Fixed part of a drone's outer-rotor motor: it holds stator and shaft bearings and closes the housing below. Heights are from its seat on the housing.

- Housing: bore 83 mm, rim at height 2; four posts at height 0 with M4 screws from below, radius 36, at 55, 125, 235 and 305 degrees.
- Stator: bore 34.04 mm, from 16 to 36, windings 3.5 mm beyond each end.
- Spinning magnet ring: 88 mm outside, lower edge at 15.5.
- Shaft: 12 mm, in two sealed bearings 12 x 28 x 8 mm, to fit between 5.5 and 37.5, where the rotor's hub begins. The rotor must run without play.
- Three 3.2 mm leads rise from the housing to the stator.
- Up to 150 N thrust, upward, and 6 N m torque.
- Rain enters the vented rotor and must get out.
- 2,400 a year.

Stator and bearings must share one axis or the air gap varies, so tower and seats are turned in 6061-T6; milling follows.

The tower is 34 mm across, with a shoulder at height 16 for the stator. The bearings sit at its two ends, 24 mm apart between centres. The lower one is pressed into 27.99 mm, under a shoulder that takes the thrust. The upper seat is 28.02 mm, so that ring slides; 1.5 mm under it is left for a wave washer, which takes out the play.

A spigot of 82.9 mm centres the base in the housing. The outer ring is 8.5 mm thick, for the M4 threads; further in, the floor is only 3 mm. Torque puts 6 / 0.036 / 4 = 42 N on each screw.

Between the screws, 7 mm wide arc slots lighten the ring and collect rain. Four 3 mm holes lead it out over the housing's rim. Their centres are at height 3.5, so they begin at 2, level with the rim, and cut 0.2 mm into the slots' floor at 2.2, which lets the slots empty. With a floor at 1.5, up to 0.5 mm of water would stay below the rim and could seep down past the spigot. Water still crosses the spigot's joint on its way out, so the spigot is greased when it is fitted. A 10 mm hole 25 mm from the axis takes the leads and their grommet.

The model, in CadQuery:

```python
"""Motor base. Its seat on the housing is at z = 16, so each z here is 16 more than the height in the brief."""

from math import cos, radians, sin
import cadquery as cq

POD_ROOM = 83
POD_SEAT = 16
MOTOR_SCREW_R = 36
MOTOR_SCREWS = [(MOTOR_SCREW_R * cos(radians(a)), MOTOR_SCREW_R * sin(radians(a))) for a in (55, 125, 235, 305)]
MOTOR_D, BASE_Z, BASE_FLOOR = 88, (22, 30.5), 24.5
TOWER_D, TOWER_Z = 34, (21.5, 53.5)
BEARING = (12, 28, 8)                           # 6001
BEARING_SEAT = BEARING[1] - 0.01
SLIDING_SEAT = BEARING[1] + 0.02
PRELOAD_GAP = 1.5
BASE_CAVITY = 24
BASE_SLOT, BASE_SLOT_Z = 7, 18.2
BASE_DRAIN, BASE_DRAIN_Z = 3, 19.5             # level with the housing's rim below, and 0.2 into the slots' floor
LEAD_HOLE = (-25, 10)
STATOR_Z = (32, 52)


def profile(points):
    """The half section of a turned piece from (diameter, place along the axis)."""
    return cq.Workplane("XZ").polyline([(d / 2, s) for d, s in points]).close()


BASE_UNDERSIDE = [(BEARING[1] + 0.6, TOWER_Z[0]), (62, TOWER_Z[0]), (64, POD_SEAT), (POD_ROOM - 1.1, POD_SEAT)]
BASE_OUTSIDE = [(POD_ROOM - 0.1, POD_SEAT + 0.5), (POD_ROOM - 0.1, BASE_Z[0]), (MOTOR_D, BASE_Z[0]), (MOTOR_D, BASE_Z[1])]
BASE_TOWER = [(TOWER_D - 1, TOWER_Z[1]), (TOWER_D, TOWER_Z[1] - 0.5), (TOWER_D, STATOR_Z[0]), (TOWER_D + 3, STATOR_Z[0])]
BASE_WELL = (TOWER_D + 3, MOTOR_D - 3)
BEARING_Z = (TOWER_Z[0], TOWER_Z[1] - BEARING[2])
SPRING_Z = BEARING_Z[1] - PRELOAD_GAP
BASE_BORE = [(BEARING[1] + 0.6, TOWER_Z[1]), (SLIDING_SEAT, TOWER_Z[1] - 0.3), (SLIDING_SEAT, SPRING_Z), (BASE_CAVITY, SPRING_Z), (BASE_CAVITY, BEARING_Z[0] + BEARING[2]),
             (BEARING_SEAT, BEARING_Z[0] + BEARING[2]), (BEARING_SEAT, TOWER_Z[0] + 0.3)]


def base_slot(middle, half):
    """They lighten the rim between the screws, and lead rain to the drains."""
    inner = MOTOR_SCREW_R + 0.5 - BASE_SLOT / 2
    outer = inner + BASE_SLOT
    c, s = cos(radians(half)), sin(radians(half))
    return (
        cq.Workplane("XY", origin=(0, 0, BASE_SLOT_Z))
        .moveTo(outer * c, -outer * s)
        .threePointArc((outer, 0), (outer * c, outer * s))
        .tangentArcPoint((inner * c, inner * s), relative=False)
        .threePointArc((inner, 0), (inner * c, -inner * s))
        .tangentArcPoint((outer * c, -outer * s), relative=False)
        .close()
        .extrude(BASE_FLOOR - BASE_SLOT_Z)
        .rotate((0, 0, 0), (0, 0, 1), middle)
    )


well = [(BASE_WELL[1], BASE_Z[1]), (BASE_WELL[1], BASE_FLOOR), (BASE_WELL[0], BASE_FLOOR)]
base = profile(BASE_UNDERSIDE + BASE_OUTSIDE + well + BASE_TOWER[::-1] + BASE_BORE).revolve(360, (0, 0, 0), (0, 1, 0))

for middle, half in ((0, 41), (90, 21), (180, 41), (270, 21)):
    base = base.cut(base_slot(middle, half))

seat = cq.Workplane("XY", origin=(0, 0, POD_SEAT))
base = base.cut(seat.pushPoints(MOTOR_SCREWS).circle(4 / 2).extrude(BASE_FLOOR - POD_SEAT))
base = base.cut(seat.center(LEAD_HOLE[0], 0).circle(LEAD_HOLE[1] / 2).extrude(BASE_FLOOR - POD_SEAT))

drain = cq.Workplane("YZ", origin=(POD_ROOM / 2, 0, BASE_DRAIN_Z)).circle(BASE_DRAIN / 2).extrude(-BASE_SLOT)
for angle in (0, 90, 180, 270):
    base = base.cut(drain.rotate((0, 0, 0), (0, 0, 1), angle))

result = base
```
